On the robot's left shoulder, a cap closes the socket and limits how far the arm swings: 20 degrees back and 120 forward from hanging.

Datum: the cap's outer face on the shoulder axis, depths inward.

- Socket behind it: 19 wide, from 14.5 below the axis to 11 above, corners R3.6, seam at depth 6.7. A plug, 1.65 inside that outline, stands 1.6 out of the seam. It is interrupted within 3.7 of the axis' height and within 8 of the axis.
- Arm: a stub 12.2 across passes through. Its pad, 16.2 across, turns against the cap's face, and the joint's screw clamps cap and socket together.
- Stop lug on the stub: radius 7.7, 6.5 deep from the face, 120 degrees wide, centred straight down when the arm hangs.

A child may push the claw, 64 mm from the axis, with 50 N against the stop. One per robot, 100,000 a year.

The lug needs its own 120 degrees plus 140 of swing, so I open a 260-degree sector of 7.85 mm radius round the stub. A solid block fills the other 100 degrees, from straight up, round the rear, to 10 degrees below level. Its two ends are the stops.

The stop is the hard duty: 50 N × 64 mm at about 7 mm radius is some 460 N. The lug bears on about 1.5 by 6.5 mm, which makes 47 MPa of pressure. ABS yields at about 45 and would dent, so I make the cap of PC/ABS, which yields at about 55. The lug bears the same pressure, so I ask the arm's designer for PC/ABS too. To use the lug's whole depth, the block goes on as a nose through the gap in the socket's plug, to depth 6.6. This wants a test on first mouldings.

The rest is a plain box with 1.6 mm walls that slips over the plug. Arm and socket clamp it, so it needs no screw. Three cored holes thin the block, all running from depth 1.6 to the rim. With the largest alone, from 3 mm across, up to 4.6 mm stays solid beside it, nearly three times the wall, and sinks. So there are two more, from 1.6 mm across: one 2.4 behind the axis and 8.7 above it, one 7.5 behind and 4.6 above, which thins the rear wall beside it to about 1.15. They leave 3.5 mm at the rear, where a slight sink mark may still show. The bore has 0.2 mm of play, and the arm's pad hides the sector.

The model, in CadQuery:

```python
"""Left shoulder cap, of PC/ABS for the stop's sake. z = 0 on its outer face and z points outward, so depths are negative; from the shoulder axis x runs to the rear and y up."""

import math
import cadquery as cq

DRAFT = 0.6
SLOPE = math.tan(math.radians(DRAFT))
WALL = 1.6
GAP = 0.15  # between mouldings that are put together
RUN_FIT = 0.2
STUB_D = 11.8
ARM_GRIP = 16.5
ARM_STOP_R = 7.7
ARM_STOP_H = 6.5
ARM_STOP_ANGLE = 120
RING_FITTED = 1.45
ARM_STUB_L = ARM_GRIP + RING_FITTED
ARM_BACK = 20
ARM_FORWARD = 120
SHOULDER, SHOULDER_R, SHOULDER_CAP_L = (-9.5, 9.5, -14.5, 11), 3.6, 6.7


def post(x, y, tip, root, d):
    """A drafted boss or well, d across at the tip."""
    height = abs(root - tip)
    return cq.Workplane(
        obj=cq.Solid.makeCone(d / 2, d / 2 + SLOPE * height, height, cq.Vector(x, y, tip), cq.Vector(0, 0, root - tip))
    )


def polar(r, angle):
    return r * math.cos(math.radians(angle)), r * math.sin(math.radians(angle))


def wedge(top, bottom, start, end):
    """A drafted wedge that reaches past the walls, between two angles from +y."""
    points = [(0, 0), *(polar(30, 90 + start + (end - start) * k / 4) for k in range(5))]
    return cq.Workplane("XY", origin=(0, 0, top)).polyline(points).close().extrude(bottom - top, taper=DRAFT)


def stub_d(back):
    """The stub's diameter so far back from its tip."""
    return STUB_D + 2 * SLOPE * back


def shoulder(inset, top):
    x0, x1, y0, y1 = SHOULDER
    outline = cq.Sketch().rect(x1 - x0 - 2 * inset, y1 - y0 - 2 * inset).vertices().fillet(SHOULDER_R - inset)
    return (
        cq.Workplane("XY", origin=((x0 + x1) / 2, (y0 + y1) / 2, -SHOULDER_CAP_L))
        .placeSketch(outline)
        .extrude(top + SHOULDER_CAP_L, taper=DRAFT)
    )


side = 1

start, end = sorted((180 - side * (ARM_FORWARD + ARM_STOP_ANGLE / 2), 180 + side * (ARM_BACK + ARM_STOP_ANGLE / 2)))
bore, depth = stub_d(ARM_STUB_L) + RUN_FIT, 1.7 - SHOULDER_CAP_L
block = wedge(-WALL, depth, end, start + 360).cut(post(0, 0, -WALL, depth, bore))

# reaches on between the two halves of the socket's spigot
nose_top, nose_end = depth + 0.5, -ARM_STOP_H - 0.1
nose_plane = cq.Workplane("XY", origin=(0, 0, nose_top))
nose = (
    nose_plane.circle(ARM_STOP_R + 0.2)
    .extrude(nose_end - nose_top, taper=DRAFT)
    .union(
        cq.Workplane("XY", origin=(0, 0, nose_top))
        .rect(SHOULDER[1] - SHOULDER[0], 7)
        .extrude(nose_end - nose_top, taper=DRAFT)
    )
    .intersect(wedge(nose_top, nose_end, end, start + 360))
    .cut(post(0, 0, nose_top, nose_end, bore))
)

room = (
    shoulder(WALL, -WALL)
    .cut(block)
    .cut(nose)
    .union(post(side * 6, 7.6, -WALL, -SHOULDER_CAP_L, 3))
    .union(post(side * 2.4, 8.7, -WALL, -SHOULDER_CAP_L, 1.6))
    .union(post(side * 7.5, 4.6, -WALL, -SHOULDER_CAP_L, 1.6))  # with the last, cores the block against sinking
)

stop_r = ARM_STOP_R + GAP
stop_sweep = (
    cq.Workplane("XY")
    .moveTo(0, 0)
    .lineTo(*polar(stop_r, 90 + start))
    .threePointArc(polar(stop_r, 90 + (start + end) / 2), polar(stop_r, 90 + end))
    .close()
    .extrude(-WALL)
)

cap = (
    shoulder(0, 0)
    .faces(">Z")
    .edges()
    .fillet(0.8)
    .faces("<Z")
    .edges()
    .chamfer(0.3)
    .cut(room)
    .cut(stop_sweep)
    .cut(cq.Workplane("XY").circle(bore / 2).extrude(-WALL))
)

result = cap
```
